- Motor-side half of a folding propeller's hub: it carries two blades, with a 2.5 mm cover plate on the far side.
- Below: a spacer with a 12 mm spigot, 2 mm high, and four M3 screws on a 20 mm circle that run on into the motor.
- Blades: each pivots 24 mm from the axis on a 5 mm ground shoulder. The root is 20 mm wide, rounded to 10 mm radius about the pivot. Root, washers and spring need 7 mm between body and plate.
- Each blade must swing back at least 90° either way.
- Loads at 4,200 rpm: 650 N outward per blade, shared with the plate; 21 N of lift per blade, 175 mm outside the pivot, toward either half; 1.5 N m of torque.
- 240 a year, outdoors.

Lift governs this part, not the outward pull. The pull puts 325 N on a net section of 15 x 2.5 mm at the pivot, only 9 MPa. The lift makes 3.7 N m at the pivot. Over an 18 mm washer that is some 205 N on the cheek's outer end, 20 mm beyond the boss. With 24 mm of width and 2.5 mm of thickness the bending stress is about 165 MPa, so I choose 7075-T6.

The cheek tapers from 14 mm radius in the middle to 10 mm round each pivot. A 26 mm boss rises 7 mm above it and sets the gap for the blades. It clears the rounded root by 1 mm, and the blade can fold past 90°.

I mill boss, outline and all holes in one set-up, so that both 5 mm pivots and the 12 mm centre bore stay true to each other; unequal pivots would unbalance the rotor. The blank is then turned over and faced. A 0.5 mm lead-in helps the bore over its spigot.

CAD program (build123d, mm):

```python
"""Hub body."""

import math
from build123d import *

BELL_PCD = 20
SPIGOT_D = 12
HUB_T, HUB_GAP, HUB_MID_R, HUB_END_R, HUB_BOSS_D, PIVOT = 2.5, 7, 14, 10, 26, 24
PIVOT_D = 5
M3_CLEAR = 3.4
UP = (Align.CENTER, Align.CENTER, Align.MIN)
CENTRE = [(0, 0)]


def both_sides(points):
    """Points on the +x side, then their mirror images: a closed outline."""
    return [*points, *[(-x, *rest) for x, *rest in reversed(points)]]


def pair(x, y=0):
    return [(-x, y), (x, y)]


def bolt_circle(diameter, start=45):
    return [(diameter / 2 * math.cos(math.radians(a)), diameter / 2 * math.sin(math.radians(a))) for a in range(start, start + 360, 90)]


def rounds(points, d, z0, z1, mode=Mode.ADD):
    with Locations(*[(x, y, z0) for x, y in points]):
        Cylinder(d / 2, z1 - z0, align=UP, mode=mode)


def bores(points, d, z0, z1):
    rounds(points, d, z0, z1, Mode.SUBTRACT)


def hub_outline():
    lean = math.acos((HUB_MID_R - HUB_END_R) / PIVOT)
    c, s = math.cos(lean), math.sin(lean)
    with BuildSketch() as sketch:
        Circle(HUB_MID_R)
        with Locations(*pair(PIVOT)):
            Circle(HUB_END_R)
        Polygon(*both_sides([(HUB_MID_R * c, -HUB_MID_R * s), (PIVOT + HUB_END_R * c, -HUB_END_R * s), (PIVOT + HUB_END_R * c, HUB_END_R * s), (HUB_MID_R * c, HUB_MID_R * s)]), align=None)
    return sketch.sketch


height = HUB_T + HUB_GAP
with BuildPart() as hub:
    extrude(hub_outline(), HUB_T)
    Cylinder(HUB_BOSS_D / 2, height, align=UP)
    bores(CENTRE, SPIGOT_D, 0, height)
    bores(bolt_circle(BELL_PCD), M3_CLEAR, 0, height)
    bores(pair(PIVOT), PIVOT_D, 0, height)
    Cone(SPIGOT_D / 2 + 0.5, SPIGOT_D / 2, 0.5, align=UP, mode=Mode.SUBTRACT)

result = hub.part
```
